- Rotor shaft and output end of a 1.8 kW servo motor, 3500 rpm, both directions.
- Stations from the motor's mounting face, rearward positive.
- Output: 19 j6, from −40 to 0, plain for a clamping hub, M6 thread in the end.
- Ball bearings: bore 20 from 10 to 25; bore 15 from 128 to 139. Both inner rings sit tight.
- Rotor cores, bore 25, lightly pressed on from the rear, between two aluminium end rings, bore 24.95, shrunk on warm; together from 33.9 to 118.1. Parallel key 8 x 7 x 70 for the cores, centred at 76.
- Encoder hub, bore 8, from 146 to 162.2, clamped by an M8 x 1 nut. Ahead of it the shaft passes a 15 mm hole.
- Belt pull 820 N at −20; peak torque 19.8 N m.
- The air gap round the rotor is 0.5 mm, so all seats must run true.
- 6,000 a year.

True running decides the process: the shaft is turned from C45 bar, and all seats are then ground between centres in one holding. Reliefs 2 mm wide at the bearing, core and encoder shoulders let the wheel run out. The rear centre hole is a cone 3 mm wide with a 1.25 mm pilot hole, 3.5 mm deep from the end. A bare cone would end 2.6 mm down, and the point of the grinding centre could touch bottom there before its flanks seat; the pilot hole gives the point 0.9 mm of room.

The largest diameter is a 28 mm collar from 25 to 33.9. The front bearing stops against its front and the rotor against its rear. From there the shaft steps down both ways, so every piece slides on from an end. A 20 mm step stops the rear bearing at 128, and a 12 mm one stops the encoder hub at 146.

The 820 N pull bends the shaft most near the front bearing. In the 19.5 mm relief at its shoulder, 29,300 N mm / 728 mm³ = 40 MPa, low for C45. The bearing seats are 0.012 mm over nominal. The core seat is only 0.015 mm over, because the key carries the torque; its slot is 4 mm deep. A dimple 4 mm from the tip marks the index.

CAD program (FreeCAD, mm):

```python
"""Shaft."""

import math

import FreeCAD as App
import Part
from FreeCAD import Vector

PITCH = {3: 0.5, 4: 0.7, 6: 1, 8: 1}
DRILL_POINT = 140
FRONT_BEARING, FRONT_BEARING_AT = (20, 52, 15, 29.5), 10  # 6304: bore, outside, width, inner ring; the optional 20 x 52 x 7 shaft seal runs on the same seat, ahead of the bearing
SHEETS = 152
SHEET_T = 0.5
STACK_AT = 38
STACK_END = STACK_AT + SHEETS * SHEET_T
ROWS = 3
ROW_L = 25.4
ROTOR_AT = (STACK_AT + STACK_END - ROWS * ROW_L) / 2
ROTOR_END = ROTOR_AT + ROWS * ROW_L
CORE_BORE = 25
CORE_FIT = 0.015
RING_T = 4
KEY_B = 8
KEY_H = 7
KEY_L = 70
KEY_T1 = 4
KEYWAY_B = 7.97
KEY_AT = (ROTOR_AT + ROTOR_END) / 2
REAR_BEARING, REAR_BEARING_AT = (15, 35, 11, 21.4), 128  # 6202
ENCODER_BORE = 8
ENCODER_HUB_AT = 146
SHAFT_D, SHAFT_OUT, SHOULDER_AT, TIP_CHAMFER, END_TAP, END_SINK, DIMPLE_D, DIMPLE_AT = 19, 40, 0, 0.8, 16, 10, 2.5, -36
SEAT_FIT, RELIEF_W, RELIEF_DEEP, STEP_CHAMFER, SHOULDER_CHAMFER, CENTRE_D = 0.012, 2, 0.25, 0.4, 0.2, 3
CENTRE_PILOT_D, CENTRE_PILOT_DEEP = 1.25, 3.5  # depth from the shaft's end
COLLAR_D, REAR_COLLAR_D, STUB_COLLAR_D, STUB_THREAD_AT, STUB_THREAD_RELIEF, SHAFT_END = 28, 20, 12, 161.2, 6.6, 167.2
SHAFT_STEPS = [  # diameter, and the station where it ends
    (SHAFT_D, SHOULDER_AT),
    (FRONT_BEARING[0] + SEAT_FIT, FRONT_BEARING_AT + FRONT_BEARING[2]),
    (COLLAR_D, ROTOR_AT - RING_T),
    (CORE_BORE + CORE_FIT, ROTOR_END + RING_T + 1),
    (REAR_COLLAR_D, REAR_BEARING_AT),
    (REAR_BEARING[0] + SEAT_FIT, REAR_BEARING_AT + REAR_BEARING[2] + 0.5),
    (STUB_COLLAR_D, ENCODER_HUB_AT),
    (ENCODER_BORE - 0.01, SHAFT_END),
]
GROUND_STEPS = (0, 1, 3, 5, 7)
SHAFT_RELIEFS = [  # diameter, and the station where it starts
    (FRONT_BEARING[0] - 2 * RELIEF_DEEP, SHAFT_STEPS[1][1] - RELIEF_W),
    (CORE_BORE - 2 * RELIEF_DEEP, SHAFT_STEPS[2][1]),
    (REAR_BEARING[0] - 2 * RELIEF_DEEP, REAR_BEARING_AT),
    (ENCODER_BORE - 2 * RELIEF_DEEP, ENCODER_HUB_AT),
    (STUB_THREAD_RELIEF, STUB_THREAD_AT - RELIEF_W),
]
FLIP = App.Rotation(Vector(0, 1, 0), 180)


def tan(degrees):
    return math.tan(math.radians(degrees))


def half_section(*corners):
    """Corners (r, z) of what is revolved about z."""
    points = [Vector(r, 0, z) for r, z in corners]
    return Part.Face(Part.makePolygon(points + points[:1]))


def drill_depth(d, thread):
    """How deep the tip of the tap drill goes."""
    return thread + 3 * PITCH[d] + (d - PITCH[d]) / 2 / tan(DRILL_POINT / 2)


def tapped(d, thread):
    """A blind tapped hole, from z = 0 down."""
    core = (d - PITCH[d]) / 2
    section = half_section((0, 0), (0, -drill_depth(d, thread)), (core, -thread - 3 * PITCH[d]), (core, -thread), (d / 2, -thread), (d / 2, 0))
    return section.revolve(Vector(0, 0, 0), Vector(0, 0, 1), 360)


def shaft_outline(stock=0.0):
    """Corners (r, z) from the tip to the rear end, with stock on the ground seats."""
    steps = [(d / 2, stock * (i in GROUND_STEPS), z) for i, (d, z) in enumerate(SHAFT_STEPS)]
    (tip, _, _), (seat, _, _), (stub, _, _) = steps[0], steps[1], steps[-1]
    corners = [(tip - TIP_CHAMFER, -SHAFT_OUT), (tip + stock, TIP_CHAMFER + stock - SHAFT_OUT), (tip + stock, SHOULDER_AT - 2 * stock), (seat + stock - SHOULDER_CHAMFER, SHOULDER_AT), (seat + stock, SHOULDER_AT + SHOULDER_CHAMFER)]
    for (r, on, z), (after, after_on, _) in zip(steps[1:], steps[2:]):
        if after > r:
            corners += [(r + on, z), (after - STEP_CHAMFER, z), (after + after_on, z + STEP_CHAMFER + after_on)]
        else:
            corners += [(r + on, z - STEP_CHAMFER - on), (r - STEP_CHAMFER, z), (after + after_on, z)]
    return corners + [(stub + stock, SHAFT_END - TIP_CHAMFER - stock), (stub - TIP_CHAMFER, SHAFT_END)]


shaft = half_section((0, -SHAFT_OUT), *shaft_outline(), (0, SHAFT_END)).revolve(Vector(0, 0, 0), Vector(0, 0, 1), 360)
for d, z in SHAFT_RELIEFS:
    relief = half_section((d / 2, z), (d / 2 + 1, z), (d / 2 + 1, z + RELIEF_W), (d / 2, z + RELIEF_W))
    shaft = shaft.cut(relief.revolve(Vector(0, 0, 0), Vector(0, 0, 1), 360))

# centre hole with M6, after DIN 332 D
hole = tapped(6, END_TAP)
hole.Placement = App.Placement(Vector(0, 0, -SHAFT_OUT), FLIP)
shaft = shaft.cut(hole)
shaft = shaft.cut(Part.makeCone(END_SINK / 2, 0, END_SINK / 2 / tan(30), Vector(0, 0, -SHAFT_OUT)))

# centre hole; its pilot clears the point of the grinding centre
end = Vector(0, 0, SHAFT_END)
shaft = shaft.cut(Part.makeCone(CENTRE_D / 2, 0, CENTRE_D / 2 / tan(30), end, Vector(0, 0, -1)))
shaft = shaft.cut(Part.makeCylinder(CENTRE_PILOT_D / 2, CENTRE_PILOT_DEEP, end, Vector(0, 0, -1)))

# keyway
r = KEYWAY_B / 2
y = CORE_BORE / 2 - KEY_T1
low = KEY_AT - (KEY_L - KEY_B) / 2
high = KEY_AT + (KEY_L - KEY_B) / 2
slot = Part.Wire([
    Part.LineSegment(Vector(r, y, low), Vector(r, y, high)).toShape(),
    Part.Arc(Vector(r, y, high), Vector(0, y, high + r), Vector(-r, y, high)).toShape(),
    Part.LineSegment(Vector(-r, y, high), Vector(-r, y, low)).toShape(),
    Part.Arc(Vector(-r, y, low), Vector(0, y, low - r), Vector(r, y, low)).toShape(),
])
shaft = shaft.cut(Part.Face(slot).extrude(Vector(0, KEY_H, 0)))

# the index mark
shaft = shaft.cut(Part.makeCone(DIMPLE_D / 2, 0, DIMPLE_D / 2 / tan(60), Vector(0, SHAFT_D / 2, DIMPLE_AT), Vector(0, -1, 0)))

result = shaft.removeSplitter()
Part.show(result)
```
